- Closes the rear of a painting robot's base and carries every connection. 300 a year.
- Datum: panel centre, x up, y to the left seen from outside.
- Base frame: opening 197 × 167 mm, outside at least 238 × 205. M5 threads at (±108, ±55), (±70, ±93), (0, ±93). A gasket lies between.
- Power socket, outside, at (−42, 27): body Ø50, flange 66 square, M5 screws at ±27.
- Signal socket, outside, at (−42, −40): body Ø40, flange 56 square, M5 screws at ±22.
- Four M16 bulkhead fittings at (−82, −66), (40, −70), (40, 70), (80, −70).
- M5 earth stud at (−80, 70).
- Circuit board inside, on four Ø4.2 press-in standoffs at (28, ±50) and (82, ±50).
- Holds 3 mbar from inside; paint and solvent outside.

The panel is mostly holes in a flat plate, so it is laser cut from S235 sheet and needs no tool. It measures 233 × 203 mm, which covers the opening with an 18 mm rim for the gasket and stays inside the frame.

Pressure is no load: 300 Pa on 0.033 m² is 10 N. Thickness comes from the threads. The socket screws are tapped straight into the sheet, and 4 mm gives an M5 five turns, so no loose nuts are needed behind the sockets.

The socket bodies get 0.6 mm of play on diameter and the M16 fittings 0.4. The small standoff holes are drilled to Ø4.2, because the standoffs are clinched into the sheet. Steel also gives the earth stud a sound contact; a pad round it stays bare when the rest is painted.

The part in CadQuery (millimetres):

```python
"""Connector panel."""

import cadquery as cq

CLEARANCE = {3: 3.4, 4: 4.5, 5: 5.5, 6: 6.6, 8: 9, 10: 11}


def corners(x, y):
    return [(x, y), (-x, y), (-x, -y), (x, -y)]


PANEL_HIGH = 233
PANEL_WIDE = 203
PANEL_SHEET = 4
PANEL_SCREW_SIZE = 5
PANEL_SCREW_POINTS = corners(108, 55) + corners(70, 93) + [(0, 93), (0, -93)]
SOCKETS = [((-42, 27), 66, 50), ((-42, -40), 56, 40)]  # power, signals: point, flange, body_d
SOCKET_SCREW_SIZE = 5
EARTH_POINT = (-80, 70)
FITTING_POINTS = [(-82, -66), (40, -70), (40, 70), (80, -70)]  # of the purge
PURGE_THREAD = (16, 1.5)
BOARD_X = 55
STANDOFF_D = 4.2
BOARD_SCREW_POINTS = corners(27, 50)

panel = (
    cq.Workplane("XY")
    .box(PANEL_HIGH, PANEL_WIDE, PANEL_SHEET, centered=(True, True, False))
    .edges("|Z")
    .fillet(5)
    .faces(">Z")
    .workplane(origin=(0, 0, PANEL_SHEET))
    .pushPoints(FITTING_POINTS)
    .hole(PURGE_THREAD[0] + 2 * 0.2)
    .pushPoints(PANEL_SCREW_POINTS + [EARTH_POINT])
    .hole(CLEARANCE[PANEL_SCREW_SIZE])
)

for (x, y), flange, body_d in SOCKETS:
    panel = (
        panel.pushPoints([(x, y)])
        .hole(body_d + 2 * 0.3)
        # socket threads
        .pushPoints([(x + dx, y + dy) for dx, dy in corners(flange / 2 - 6, flange / 2 - 6)])
        .hole(SOCKET_SCREW_SIZE)
    )

# standoff holes
panel = panel.pushPoints([(BOARD_X + x, y) for x, y in BOARD_SCREW_POINTS]).hole(STANDOFF_D)

result = panel
```
